- Weather lid over a cable drum's turning housing, outdoors. Ten a year, by a shop that can't pay for press dies.
- Datum: the housing's axis, and the top face of its upper ring.
- The ring is 12 mm thick. Eight ears on it reach radius 1,107.5, with M6 threads in their ends at half thickness. They are 45° apart.
- Between the ears the ring ends at radius 1,062. Cooling air must come in there, and rain must not.
- A gearbox stands 60 mm above the ring, out to radius 1,012.
- A radio antenna with an M16 stud sits at the centre.
- It is lifted off for service.

A round, shallow lid over 2.2 m across suits spinning: one former serves all ten, where a pressed head needs a die. DC01 flows well under the roller, and at 2 mm the lid weighs 4.45 m² × 15.7 kg/m² = 70 kg, which a small hoist lifts off. A bare crown would give it nothing to hook on to, so three eyes of 8 mm round bar are welded on after spinning, 120° apart at radius 1,000 mm, for a three-leg sling. Each is a half ring that stands in line with the sling's pull and leaves 26 mm of height for a hook. The sling's legs must be at least 2 m long; each eye then takes no more than 70 kg × 9.81 / 3 / cos 30° = 264 N. The blank is two sheets, butt-welded and planished.

The rim is 2,224 mm outside, so its inner face clears the ears by 2.5 mm. A spun rim this wide can come out 3 mm over or under size, which is 1.5 mm at each ear; at 2,220 mm it would have only 0.5 mm to spare, and could jam on them. As it is, it clears the ears by 1 to 4 mm, and slotted shims fill that gap at the screws. The rim hangs 20 mm below the ring's underside. Air rises through the 48 mm gap between the ears, while rain drips off outside.

The crown's radius of 4,300 mm sheds water and passes 12 mm over the gearbox's outer corner. A 35 mm knuckle turns it into the upright rim and stiffens the edge.

Eight 6.6 mm holes take the M6 screws, and a 17 mm hole takes the antenna's stud.

The model, in OpenSCAD:

```openscad
// Dome lid, upside down: z = 0 is the inside of the crown's middle, and the ring's top face lies at z = 193.
//
// SHELL_TOP (the ring's underside), LID_RIM_Z and LID_TOP are heights above the ground.

$fn = 96;

SHELL_TOP = 2510;
TOP_RING_T = 12;
LID_D = 2224;  // leaves 2.5 at each ear, of which spinning can take 1.5
LID_T = 2;
LID_RIM_Z = 2490;
LID_TOP = 2715;
LID_SCREWS = 8;
// lifting eyes: half rings of round bar, EYE_AT from the axis
LID_EYES = 3;
EYE_AT = 1000;
EYE_R = 30;
EYE_BAR_D = 8;
// a dished head
LID_CROWN_R = 4300;
LID_KNUCKLE_R = 35;
LID_HOLE = 17;
LID_CROWN = asin((LID_D / 2 - LID_T - LID_KNUCKLE_R) / (LID_CROWN_R - LID_KNUCKLE_R));  // the slope at which crown and knuckle meet
CLEAR_6 = 6.6;
eps = 1;

function polar(r, angle) = [r * cos(angle), r * sin(angle)];

// n steps from angle a towards b, without the end point
function arc(centre, r, a, b, n) = [for (i = [0 : n - 1]) centre + polar(r, a + (b - a) * i / n)];

function reversed(points) = [for (i = [len(points) - 1 : -1 : 0]) points[i]];

// The line of crown, knuckle and skirt, t outside the lid's inner face
function lid_line(t) = concat(
    arc([0, LID_CROWN_R], LID_CROWN_R + t, -90, LID_CROWN - 90, 28),
    arc([0, LID_CROWN_R] + polar(LID_CROWN_R - LID_KNUCKLE_R, LID_CROWN - 90),
        LID_KNUCKLE_R + t, LID_CROWN - 90, 0, 12),
    [[LID_D / 2 - LID_T + t, LID_CROWN_R - (LID_CROWN_R - LID_KNUCKLE_R) * cos(LID_CROWN)],
     [LID_D / 2 - LID_T + t, LID_TOP - LID_RIM_Z]]
);

// A hole down from the mouth along -z
module bore(d, depth) {
    translate([0, 0, -depth])
        cylinder(d = d, h = depth + eps);
}

module lid_screw_seats(r, z) {
    for (k = [0 : LID_SCREWS - 1])
        rotate((k + 0.5) * 360 / LID_SCREWS)
            translate([r, 0, z])
                rotate([0, 90, 0])
                    children();
}

// On the crown's outer face, seen from the crown's centre, with x outward and z along the rim
module eye_seats() {
    r = LID_CROWN_R + LID_T;
    lean = asin(EYE_AT / r);
    for (k = [0 : LID_EYES - 1])
        rotate([90, 0, 360 * k / LID_EYES])
            rotate(lean - 90)
                translate([r, 0, 0])
                    children();
}

// A half ring whose ends reach halfway into the crown's sheet
module eye() {
    dip = asin(LID_T / 2 / EYE_R);
    rotate(-90 - dip)
        rotate_extrude(angle = 180 + 2 * dip)
            translate([EYE_R, 0])
                circle(d = EYE_BAR_D, $fn = 32);
}

difference() {
    union() {
        rotate_extrude($fn = 360)
            polygon(concat(lid_line(LID_T), reversed(lid_line(0))));
        translate([0, 0, LID_CROWN_R])
            eye_seats()
                eye();
    }
    translate([0, 0, -LID_T - eps])
        cylinder(d = LID_HOLE, h = LID_T + 2 * eps);
    lid_screw_seats(LID_D / 2, LID_TOP - SHELL_TOP - TOP_RING_T / 2)
        bore(CLEAR_6, 6);
}
```
